A small cap hides the screw and plate that clamp a cylinder's dust band. Lengths are from the barrel's end, heights from its flat top.

- It snaps onto two steel tabs, 16 mm across their tips, from 5.6 to 11.6 mm along. Their underside is 1.56 mm high and they are 1 mm thick.
- Between them, a plate and screw head reach 2.7 mm high, and the plate runs from 1.9 to 15.4 mm.
- Behind it stands the end cap, 2.5 mm higher than the barrel's top.
- In front, the carriage stops 18.7 mm from the barrel's end.
- It goes on by thumb and comes off by hand, or with a screwdriver blade laid on the end cap, many times over.
- Dust and chips; no load.
- Quantity: 6,000 a year.

Repeated snapping asks for a tough, flexible plastic, so it is moulded in polypropylene, open side down.

It is 17 mm long and stands 0.15 mm off the end cap, which leaves about 1.5 mm to the carriage. The walls are 15.3 mm apart inside, so they must bow about 0.35 mm a side to pass the 16 mm tabs. A mouth 17 mm wide finds the tabs and spreads the walls.

Grooves in the walls then take the tabs. Their lower ledges slope 35 degrees from the direction of pull, so a firm pull spreads the walls again; square ledges would lock. A notch in the back wall, 4.5 by 1 mm, begins 2.5 mm up, level with the end cap's top, where a blade lies.

Grooves and notch all run out through the back, so one slide forms them. The end cap hides most of the grooves' openings. Outside, the cover is 18 mm wide and 7 mm high with two bevelled edges.

The part in build123d (millimetres):

```python
"""Clamp cover. x = 0 is its back face, 0.15 mm from the barrel's end; z = 0 is the barrel's flat top."""

import math
from build123d import *

CAP_SIZE = 41
BODY_HALF = 18
PLATE_T = 1
PLATE_FLAT = 3.7
TAB_FROM, TAB_LENGTH, TAB_SPAN, TAB_PLAY = 5.6, 6, 16, 0.1
PLATE_BEND, PLATE_BEND_R, PLATE_SLOPE = 35, 0.8, 1.9
HOOD_LENGTH, HOOD_W, HOOD_HEIGHT, HOOD_TOP, HOOD_BEVEL, HOOD_EDGE = 17, 18, 7, 10.5, 2.4, 0.4
HOOD_WALL = 1.5
HOOD_INSIDE = 15.3
HOOD_MOUTH, HOOD_FUNNEL, HOOD_LEAD, LEDGE_ANGLE = 17, 0.3, 1.1, 35  # it finds the tabs, and pulls off them by hand
PRY_W, PRY_HEIGHT, PRY_DEPTH = 4.5, 1, 0.7  # a notch for a blade laid on the cap
MOULD_DRAFT, SLIDE_DRAFT = 1, 0.6


def tan(degrees):
    return math.tan(math.radians(degrees))


def mirrored(half):
    """An outline that is alike on both sides, from its right half."""
    return [*half, *[(-a, b) for a, b in reversed(half)]]


def joggle():
    """The underside of the steel plate that carries the tabs, from its flat middle to a raised tab: where each bend starts and ends, as (y, z)."""
    c, s = math.cos(math.radians(PLATE_BEND)), math.sin(math.radians(PLATE_BEND))
    a = Vector(PLATE_FLAT, 0)
    b = a + Vector(s, 1 - c) * (PLATE_BEND_R + PLATE_T)
    d = b + Vector(c, s) * PLATE_SLOPE
    return a, b, d, d + Vector(s, 1 - c) * PLATE_BEND_R


def hood_grooves(out=0):
    """The two grooves in the clamp cover's walls, whose sloping ledges lie under the tabs, and the notch for a blade; all run out at the back, the notch just above the end cap's top."""
    tip, under, run = TAB_SPAN / 2, joggle()[-1].Y, 0.5
    low, high = under - run / tan(LEDGE_ANGLE), under + PLATE_T + TAB_PLAY
    with BuildPart() as grooves:
        with BuildSketch(Plane.YZ.offset(TAB_FROM + TAB_LENGTH + 1)):
            Polygon((tip - 1, low), (tip - run, low), (tip + TAB_PLAY, under + TAB_PLAY / tan(LEDGE_ANGLE)), (tip + TAB_PLAY, high), (tip - 1, high), align=None)
            mirror(about=Plane.YZ)
        extrude(amount=-HOOD_LENGTH - out, taper=-SLIDE_DRAFT)
        with BuildSketch(Plane.YZ.offset(PRY_DEPTH)), Locations((0, CAP_SIZE / 2 - BODY_HALF + PRY_HEIGHT / 2)):
            Rectangle(PRY_W, PRY_HEIGHT)
        extrude(amount=-PRY_DEPTH - 1 - out, taper=-SLIDE_DRAFT)
    return grooves.part


with BuildPart() as hood:
    with BuildSketch(), Locations((HOOD_LENGTH / 2, 0)):
        RectangleRounded(HOOD_LENGTH, HOOD_W, HOOD_EDGE + 0.2)
    extrude(amount=HOOD_HEIGHT, taper=MOULD_DRAFT)
    with BuildSketch(Plane.YZ):
        Polygon((HOOD_TOP / 2, HOOD_HEIGHT), (HOOD_W / 2, HOOD_HEIGHT - HOOD_BEVEL), (HOOD_W / 2, HOOD_HEIGHT), align=None)
        mirror(about=Plane.YZ)
    extrude(amount=HOOD_LENGTH, mode=Mode.SUBTRACT)
    with BuildPart(mode=Mode.SUBTRACT):  # the room for clamp and screw
        roof = HOOD_HEIGHT - HOOD_WALL
        with BuildSketch(), Locations((HOOD_LENGTH / 2, 0)):
            Rectangle(HOOD_LENGTH - 2 * HOOD_WALL, HOOD_INSIDE)
        extrude(amount=roof, taper=MOULD_DRAFT)
        with BuildSketch(Plane.YZ):
            Polygon((HOOD_TOP / 2 - 0.5, roof), (HOOD_W / 2 - 0.5, roof - HOOD_BEVEL), (HOOD_W / 2, roof), align=None)
            mirror(about=Plane.YZ)
        extrude(amount=HOOD_LENGTH, mode=Mode.SUBTRACT)
    with BuildSketch(Plane.YZ.offset(HOOD_WALL)):  # lead-in over the tabs
        Polygon(*mirrored([(HOOD_MOUTH / 2, 0), (TAB_SPAN / 2, HOOD_FUNNEL), (HOOD_INSIDE / 2 - 0.1, HOOD_LEAD)]), align=None)
    extrude(amount=HOOD_LENGTH - 2 * HOOD_WALL, mode=Mode.SUBTRACT)
    add(hood_grooves(), mode=Mode.SUBTRACT)

result = hood.part
```
